This is the housing of a small laser head that tilts in a fork and is aimed by hand. Two per stand, 300 a year.

Datum: the tilt axis x at the fork's middle, beam along z. The fork's legs are 76 mm apart inside.

- At -x, a metal pivot boss is bonded in: a flange 19 mm across, 16 mm over flats and 2 mm thick, and a 12 mm stub, 11 mm long overall. The flange, not the shell, must touch the 1 mm washer on the leg.
- At +x, a fixed 12 mm sleeve reaches in to x = 28.5, with the lead inside it. A 4 mm stop pin, 9.6 mm from the axis, reaches in to x = 30.5 and must allow 120 degrees of travel: seen from the shell, its centre goes from 160 to 280 degrees about the axis, turned from +y toward +z.
- In front, an elliptical plate of 66 x 36 mm sits at z = 34, with 2.2 mm tapping screws at (±22, ±9.5). The scanner on it reaches 55 mm back, within 24 mm sideways and 15 mm up or down.

Allow 50 N on the nose, 61 mm from the axis. It is wiped daily.

A closed back, thin walls and thick bosses inside would need a complex mould, which 300 a year won't repay. The shell is sintered in dyed PA12, and the powder comes out through the open front. Its bare surface is rough and porous and would hold dirt however often it is wiped, so it is vapour-smoothed after dyeing, which closes the pores. The pivot boss is bonded in only then, clear of the solvent, and its seat in the shell is first scuffed, as adhesive grips the smoothed skin less well.

It is a smooth elliptical tube, 66 x 36 mm at the plate and up to 71 x 42 mm at the middle, with walls of about 2 mm and a 2.5 mm back at z = -44. That holds the scanner with room for its lead.

A boss 26 mm across makes the shell 74 mm wide at the axis, 1 mm clear of each leg. Its -x face is cut back 0.3 mm, so the flange stands proud and no plastic is clamped. The bores are 12.3 mm: room for adhesive at one end, running play at the other.

The stop pin runs in an arc groove 7 mm deep. At the stop, 50 N x 61 / 9.6 = 318 N presses on 4 x 6.5 mm, about 12 MPa, which PA12 can take.

CAD program (CadQuery, mm):

```python
"""Head shell. Origin on the tilt axis, the beam along z."""
# Sintered PA12, dyed, then vapour-smoothed; the pivot boss's seat is scuffed before bonding

from math import cos, degrees, radians, sin
import cadquery as cq

COVER_PLAY = 0.3
SKIN = 2.5
WASHER_T = 1
HEAD_RANGE = (10, 130)
FORK_HALF = 48
FORK_LEG = 10
HEAD_BACK, HEAD_FRONT, HEAD_SECTIONS, HEAD_BOSS_D = -44, 34, ((34, 21), (35.5, 21), (33, 18)), 26
FACE_SCREWS = [(x, y) for x in (-22, 22) for y in (-9.5, 9.5)]
HEAD_STOP = (4, 9.6, 60)
HEAD_FLANGE, HEAD_FLATS, HEAD_STUB, HEAD_SLEEVE, BOND = (19, 2), 16, (12, 11), (10, 12, 15), 0.15  # the head's two pivots
REACH = dict(boom=6.5, tilt=10, swivel=6.5, swing=6, wrist=4, twist=2.5, head=6.5)  # how far each joint's stop pin stands in its groove; only the head's is used here
DEEP = {joint: reach + 0.5 for joint, reach in REACH.items()}
LEFT, RIGHT = -1, 1


def barrel(stations, sections):
    wires = [
        cq.Workplane("XY", origin=(0, 0, z)).ellipse(a, b).val()
        for z, (a, b) in zip(stations, sections)
    ]
    return cq.Workplane(obj=cq.Solid.makeLoft(wires))


def across(x):
    return cq.Workplane("YZ", origin=(x, 0, 0))


def polar(r, angle):
    return r * cos(radians(angle)), r * sin(radians(angle))


def stop_groove(workplane, stop, first, last):
    """The arc groove in which a stop pin travels from one angle to the other."""
    d, r, angle = stop
    play = degrees(0.14 / r)
    start, end = angle + first + play, angle + last - play
    middle = (start + end) / 2
    inner, outer = r - (d + 0.3) / 2, r + (d + 0.3) / 2
    return (
        workplane.moveTo(*polar(outer, start))
        .threePointArc(polar(outer, middle), polar(outer, end))
        .tangentArcPoint(polar(inner, end), relative=False)
        .threePointArc(polar(inner, middle), polar(inner, start))
        .tangentArcPoint(polar(outer, start), relative=False)
        .close()
    )


half, stations = FORK_HALF - FORK_LEG - WASHER_T, (HEAD_BACK, -5, HEAD_FRONT)
shell = barrel(stations, HEAD_SECTIONS).cut(
    barrel((HEAD_BACK + SKIN, -5, HEAD_FRONT + 1), [(a - 2.2, b - 2) for a, b in HEAD_SECTIONS])
)

for side in (LEFT, RIGHT):
    shell = shell.union(
        across(side * (half - HEAD_STUB[1])).circle(HEAD_BOSS_D / 2).extrude(side * HEAD_STUB[1])
    )

face = cq.Workplane("XY", origin=(0, 0, HEAD_FRONT))
for x, y in FACE_SCREWS:
    shell = shell.union(
        face.center(x, y).circle(2.6).extrude(-10)
        .union(face.center(1.02 * x, 1.16 * y).circle(1.9).extrude(-10))
    )
shell = shell.cut(face.pushPoints(FACE_SCREWS).circle(1.8 / 2).extrude(-10))

shell = shell.cut(across(half).circle(HEAD_SLEEVE[1] / 2 + BOND).extrude(-HEAD_STUB[1]))
shell = shell.cut(across(-half).circle(HEAD_STUB[0] / 2 + BOND).extrude(HEAD_STUB[1]))
flange = (
    across(-half).circle(HEAD_FLANGE[0] / 2 + BOND).extrude(HEAD_FLANGE[1])
    .intersect(across(-half).rect(HEAD_FLATS + 2 * BOND, 2 * HEAD_FLANGE[0]).extrude(HEAD_FLANGE[1]))
)
shell = shell.cut(flange)
shell = shell.cut(across(-half).circle((HEAD_BOSS_D + 1) / 2).extrude(COVER_PLAY))  # the flange stands proud

turned = cq.Workplane(cq.Plane(origin=(half - DEEP["head"], 0, 0), xDir=(0, 0, 1), normal=(1, 0, 0)))
shell = shell.cut(stop_groove(turned, HEAD_STOP, *HEAD_RANGE).extrude(DEEP["head"]))

result = shell
```
